This part ties a damper's rod to the crank pin of an artificial knee, and works between two cheeks 30.4 mm apart with a 0.5 mm plastic washer on each side. The pin, 9.98 mm in diameter, is the datum. It turns in bushes in the cheeks, so it must be pushed through this part and then held firmly in it; at its middle it has a neck 5 mm wide and 9.4 mm in diameter. The rod comes from below with an M8 × 1 stud 7.5 mm long. At full stroke the damper's end face rises to 17.4 mm below the pin, and the knee's body stands 10.5 mm in front of it; when the knee is straight, the rod's lower end leans 6° toward that body. The rod pushes with up to 7.4 kN, and damp reaches the joint. Yearly quantity: 300.

I mill the eye from a 7075 block and have it anodised, because damp would eat the bare alloy where it touches the steel pin and rod. A coat of 10 µm narrows the 10 mm bore by about 0.01 mm, so the 9.98 mm pin still slides in. It is 29.2 mm wide, which with the washers leaves 0.2 mm of play between the cheeks. Nearly all that width supports the pin, so 7.4 kN over 10 × 29.2 mm, less the 5 mm neck, is about 30 MPa.

The front is rounded to 8 mm about the pin. With the knee straight, the lean brings its lower corner to 1.1 mm from the knee's body. The seat for the rod lies 16.5 mm below the pin, so 0.9 mm remains above the damper at full stroke. That still leaves room for an M8 × 1 thread 9 mm deep, which stops short of the pin's bore.

To hold the pin, an M4 thread enters from behind at mid-width. Its grub screw stands in the pin's neck, so the pin cannot creep sideways, and the screw's pressure keeps it from turning. The block reaches 11 mm back from the pin to give that screw enough thread.

The part in CadQuery (millimetres):

```python
"""Rod eye."""

import math
import cadquery as cq


def polar(start, length, angle):
    return start[0] + length * math.cos(math.radians(angle)), start[1] + length * math.sin(math.radians(angle))


EDGE = 0.8
FINE = 1  # pitch of the fine threads
TRUNNION_D = 10
ROD_THREAD = 8
EYE_R, EYE_HALF, EYE_DROP, EYE_BACK, ROD_STUD = 8, 14.6, 16.5, 11, 7.5

BACK_R, FOOT_R = 3, 2  # outline radii at the upper back and at the foot
back = (BACK_R - EYE_BACK, 0)
slope = math.degrees(math.acos((EYE_R - BACK_R) / back[0]))  # direction square to the sloping top

eye = (
    cq.Workplane("XZ")
    .moveTo(EYE_R, FOOT_R - EYE_DROP)
    .lineTo(EYE_R, 0)
    .tangentArcPoint(polar((0, 0), EYE_R, slope), relative=False)
    .lineTo(*polar(back, BACK_R, slope))
    .tangentArcPoint((-EYE_BACK, 0), relative=False)
    .lineTo(-EYE_BACK, FOOT_R - EYE_DROP)
    .tangentArcPoint((FOOT_R - EYE_BACK, -EYE_DROP), relative=False)
    .lineTo(EYE_R - FOOT_R, -EYE_DROP)
    .tangentArcPoint((EYE_R, FOOT_R - EYE_DROP), relative=False)
    .close()
    .extrude(EYE_HALF, both=True)
    .faces("|Y").edges().chamfer(EDGE)
)

# trunnion bore, right through from side to side
eye = eye.faces("<Y").workplane(origin=(0, 0, 0)).cskHole(TRUNNION_D, TRUNNION_D + 0.6, 90)

# rod thread, with its core drilled deeper
eye = (
    eye.faces("<Z").workplane(origin=(0, 0, 0))
    .cboreHole(ROD_THREAD - FINE, ROD_THREAD, ROD_STUD + 1.5, ROD_STUD + 3)
)

# cross hole from the back into the trunnion bore
eye = eye.faces("<X").workplane(origin=(0, 0, 0)).hole(4, EYE_BACK - 4)

result = eye
```
